At the tip of each folding drone arm, this part holds the motor and houses its speed controller. Origin: the rotor's axis at the height of the arm's axis; x points outward, z up.

- Arm tube: 28 mm outside, ending at x -57.5, with a level 3 mm cross hole at x -84.
- Motor: seat at z 20, four M4 screws at 90 degrees on any circle from 29 to 37 mm. Its shaft end needs a 20 mm wide relief.
- Controller: up to 70 x 35 x 25 mm, fitted from below and cooled by air. Three phase leads come down from the motor; the supply leads come through the tube.
- Folded, the arm stops with the mount against the next hinge's 9 mm button, at x 47, y 14.

Thrust is 117 N upward. Expect drizzle and dust. Keep it light, as it swings at the arm's end. 1,200 a year.

I make seat, housing and collar in one piece, milled from a 6061-T6 billet in five set-ups and anodised. The loads are small, so the cutter takes out what it can: the box is 43 x 40 mm outside with 1.5 mm side walls.

The bay is 40 mm wide and 30.5 mm high, open below, with four bosses tapped M2 for a cover. Eight slots in each side let air through.

The deck is pocketed 8 mm deep, down to a 1.5 mm floor. What remains under the motor is a hub on two crossed ribs, 9.4 mm wide, with 4.2 mm slots that cover the range of screw circles. The phase leads drop through two ovals toward the nose, which is rounded to meet the next button. Three 5 mm holes along y drain the deck outward: at x -40 and x 36 through both side walls, and at x 0 through both side walls and the hub. Without them the rear pocket would hold about 8 ml of drizzle, and the relief would keep water under the motor's shaft; holes down through the floor of the side pockets would drip onto the edges of a 35 mm wide controller. At z 14.3 the three cut 0.2 mm into the pocket floors, so that no sill holds water back, and leave 1.3 mm under them. Along the arm they stand 2 mm clear of the air slots' ends, so that the water runs down the wall past the slots and not into them. The ovals would drip onto the front end of a 70 mm long controller: once the phase leads are in, both ovals must be sealed round them with neutral-cure silicone.

The tube sits 38.5 mm deep in a slit collar, held by a pinch screw and a spring pin. The pinch lug is underneath.

The model, in build123d:

```python
"""Motor mount."""

import math
from collections import namedtuple
from build123d import *

M25 = 2.5
M25_CLEAR = 2.7
M2 = 2
M2_CORE = 1.6
DRILL_POINT = 140
LEAD_IN = 0.5
TUBE_D = 28
COLLAR_D, SEAT_PLAY = 31.5, 0.1
LUG_L, LUG_W, LUG_H, LUG_BLEND, LUG_CORNER = 8, 10, 7, 3.2, 1.5
PINCH_OUT, PINCH_SEAT, PINCH_BORE = 3.5, 3.5, 5     # screw axis beyond the collar; its seat from the slit
SLIT_W, SLIT_SAW, SLIT_PAST = 1, 32, 1              # the saw's width and diameter; how far it runs into the bore
MOUNT_W, MOUNT_H, MOUNT_WALL = 43, 40, 1.5
MOUNT_BACK, MOUNT_SHOULDER, MOUNT_NOSE, MOUNT_BEVEL, MOUNT_CORNER = 59.5, 42, 50.5, 5, 3
MOUNT_MOUTH, MOUNT_SEAT, MOUNT_WAY = 96, 57, 20
DECK_POCKET, DECK_FLOOR, DECK_BACK, DECK_CORNER, DECK_BLEND = 8, 1.5, 44, 2.1, 1.5
SHAFT_RELIEF, HUB_D, RIB_W = 20, 24.5, 9.4
MOTOR_SLOT_W, MOTOR_SLOT_R = 4.2, (14.5, 18.5)  # four M4 motor screws on a circle of 29 to 37
DRAIN_D, DRAIN_X, DRAIN_Z = 5, (-40, 0, 36), 14.3      # across the deck, just into the pockets' floors, to leave no sill
PHASE_SLOT, PHASE_SLOT_X = (21, 9), (22, 33)
VENT, VENT_X, VENT_Z = (27, 2), (-22, 18), (8, 3, -2, -7)       # none lies below a drain
BAY_BACK, BAY_CORNER = 54, 4.2                  # room for the speed controller
COVER_SCREWS = ((-54.5, 17), (41.5, 17.5))
COVER_BOSS, COVER_THREAD, COVER_DRILL = 3, 5, 6.5
DOWEL_AT = 84
DOWEL_D = 3
LOW, HIGH = (Align.CENTER, Align.CENTER, Align.MIN), (Align.CENTER, Align.CENTER, Align.MAX)
Collar = namedtuple("Collar", "mouth d length tube seat head")
MOUNT_COLLAR = Collar(Plane((-MOUNT_MOUTH, 0, 0), (0, 0, -1), (-1, 0, 0)), COLLAR_D, MOUNT_MOUTH - MOUNT_BACK, TUBE_D, MOUNT_MOUTH - MOUNT_SEAT, 1)
COVER_HOLES = [(x, s * y) for x, y in COVER_SCREWS for s in (-1, 1)]


def tapped_hole(major, core, thread, drilled):
    """What drill and tap take out of a blind hole, downward from z = 0."""
    point = core / 2 / math.tan(math.radians(DRILL_POINT / 2))
    with BuildPart() as hole:
        with BuildSketch(Plane.XZ):
            Polygon((0, 0), (0, -drilled - point), (core / 2, -drilled), (core / 2, -thread), (major / 2, -thread), (major / 2, 0), align=None)
        revolve(axis=Axis.Z)
    return hole.part


def lug_outline(d):
    """A collar of diameter d with its pinch lug, seen into the mouth."""
    with BuildSketch() as outline:
        Circle(d / 2)
        Rectangle(d / 2 + LUG_H, LUG_W, align=(Align.MIN, Align.CENTER))
        fillet([v for v in outline.vertices() if abs(abs(v.Y) - LUG_W / 2) < 0.01 and v.X < d / 2], LUG_BLEND)
        fillet(outline.vertices().group_by(Axis.X)[-1], LUG_CORNER)
    return outline.sketch


def collar_body(collar):
    """The outside of a pinch collar."""
    with BuildPart() as body:
        Cylinder(collar.d / 2, collar.length, align=HIGH)
        extrude(lug_outline(collar.d), amount=LUG_L, dir=(0, 0, -1))
    return collar.mouth * body.part


def slit_end(collar):
    """Where the slitting saw's centre stops: out from the collar's axis, and down from its mouth."""
    return collar.tube / 2 - SLIT_PAST + SLIT_SAW / 2, collar.length - SLIT_SAW / 2 - SLIT_PAST


def pinch_axis(collar):
    """The pinch screw's axis where it crosses the slit, z toward its head."""
    return Plane((collar.d / 2 + PINCH_OUT, 0, -LUG_L / 2), z_dir=(0, collar.head, 0))


def collar_cuts(collar):
    """Its tube seat with lead-in, the sawn slit, and the pinch screw's hole."""
    r = (collar.tube + SEAT_PLAY) / 2
    out, down = slit_end(collar)
    with BuildPart() as cuts:
        with BuildSketch(Plane.XZ):
            Polygon((0, 0), (0, -collar.seat), (r, -collar.seat), (r, -LEAD_IN), (r + LEAD_IN, 0), align=None)
        revolve(axis=Axis.Z)
        with BuildSketch(Plane.XZ):
            with Locations((out, 0)):
                SlotCenterToCenter(2 * down, SLIT_SAW, rotation=90)
        extrude(amount=SLIT_W / 2, both=True)
        with Locations(pinch_axis(collar)):
            Cylinder(M25 / 2, LUG_W, align=HIGH)
            Cylinder(M25_CLEAR / 2, LUG_W, align=LOW)
            with Locations((0, 0, PINCH_SEAT)):
                Cylinder(PINCH_BORE / 2, LUG_W, align=LOW)
    return collar.mouth * cuts.part


def mount_outline():
    side = MOUNT_W / 2
    with BuildSketch() as outline:
        with BuildLine():
            Polyline((MOUNT_SHOULDER, side), (MOUNT_BEVEL - MOUNT_BACK, side), (-MOUNT_BACK, side - MOUNT_BEVEL),
                     (-MOUNT_BACK, MOUNT_BEVEL - side), (MOUNT_BEVEL - MOUNT_BACK, -side), (MOUNT_SHOULDER, -side))
            ThreePointArc((MOUNT_SHOULDER, -side), (MOUNT_NOSE, 0), (MOUNT_SHOULDER, side))
        make_face()
        fillet([v for v in outline.vertices() if v.X > 0], MOUNT_CORNER)
    return outline.sketch


def mount_inside(back):
    """The outline less its wall, cut off square at the back."""
    side = MOUNT_W / 2
    nose = (side ** 2 + (MOUNT_NOSE - MOUNT_SHOULDER) ** 2) / (2 * (MOUNT_NOSE - MOUNT_SHOULDER))
    with BuildSketch() as inside:
        with Locations((MOUNT_NOSE - nose, 0)):
            Circle(nose - MOUNT_WALL)
            Rectangle(2 * MOUNT_BACK, MOUNT_W, align=(Align.MAX, Align.CENTER))
        with Locations((-back, 0)):
            Rectangle(back + MOUNT_NOSE, MOUNT_W - 2 * MOUNT_WALL, align=(Align.MIN, Align.CENTER), mode=Mode.INTERSECT)
    return inside.sketch


def deck_pockets():
    """Four pockets that leave the motor's seat, a hub on two crossed ribs; and the relief for its shaft."""
    with BuildSketch() as pockets:
        add(mount_inside(DECK_BACK))
        for angle in (45, -45):
            Rectangle(2 * MOUNT_W, RIB_W, rotation=angle, mode=Mode.SUBTRACT)
        Circle(HUB_D / 2, mode=Mode.SUBTRACT)
        fillet(pockets.vertices(), DECK_CORNER)
        Circle(SHAFT_RELIEF / 2)
    return pockets.sketch


def deck_hollows():
    """The pockets, downward from z = 0, blended into their floors."""
    with BuildPart() as hollows:
        extrude(deck_pockets(), amount=DECK_POCKET, dir=(0, 0, -1))
        fillet(hollows.edges().group_by(Axis.Z)[0], DECK_BLEND)
    return hollows.part


def motor_slots():
    with BuildSketch() as slots:
        with PolarLocations(sum(MOTOR_SLOT_R) / 2, 4, start_angle=45):
            SlotCenterToCenter(MOTOR_SLOT_R[1] - MOTOR_SLOT_R[0], MOTOR_SLOT_W)
    return slots.sketch


def phase_slots():
    with BuildSketch() as slots:
        with Locations(*[(x, 0) for x in PHASE_SLOT_X]):
            SlotOverall(*PHASE_SLOT, rotation=90)
    return slots.sketch


def vents():
    with BuildSketch() as slots:
        with Locations(*[(x, z) for x in VENT_X for z in VENT_Z]):
            SlotOverall(*VENT)
    return slots.sketch


def bay_outline():
    """The room under the deck, round the four corner bosses."""
    with BuildSketch() as bay:
        add(mount_inside(BAY_BACK))
        with Locations(*COVER_HOLES):
            Circle(COVER_BOSS, mode=Mode.SUBTRACT)
        offset(amount=-BAY_CORNER)
        offset(amount=BAY_CORNER)
    return bay.sketch


BAY_ROOF = MOUNT_H / 2 - DECK_POCKET - DECK_FLOOR

top = Plane.XY.offset(MOUNT_H / 2)
with BuildPart() as mount:
    extrude(mount_outline(), amount=MOUNT_H / 2, both=True)
    add(collar_body(MOUNT_COLLAR))
    add(collar_cuts(MOUNT_COLLAR), mode=Mode.SUBTRACT)
    extrude(Plane.XY.offset(BAY_ROOF) * bay_outline(), amount=MOUNT_H, dir=(0, 0, -1), mode=Mode.SUBTRACT)
    with BuildSketch(Plane.YZ.offset(-MOUNT_SEAT)):
        Circle(MOUNT_WAY / 2)
    extrude(amount=MOUNT_SEAT - BAY_BACK + 1, mode=Mode.SUBTRACT)
    with Locations(top):
        add(deck_hollows(), mode=Mode.SUBTRACT)
    with Locations(*[Pos(x, 0, DRAIN_Z) * Rot(90, 0, 0) for x in DRAIN_X]):
        Hole(DRAIN_D / 2)
    extrude(motor_slots() + phase_slots(), amount=MOUNT_H, dir=(0, 0, 1), mode=Mode.SUBTRACT)
    extrude(Plane.XZ * vents(), amount=MOUNT_W, both=True, mode=Mode.SUBTRACT)
    with Locations(Pos(-DOWEL_AT, 0, 0) * Rot(90, 0, 0)):
        Hole(DOWEL_D / 2)
    with Locations(*[Pos(x, y, -MOUNT_H / 2) * Rot(180, 0, 0) for x, y in COVER_HOLES]):
        add(tapped_hole(M2, M2_CORE, COVER_THREAD, COVER_DRILL), mode=Mode.SUBTRACT)

result = mount.part
```
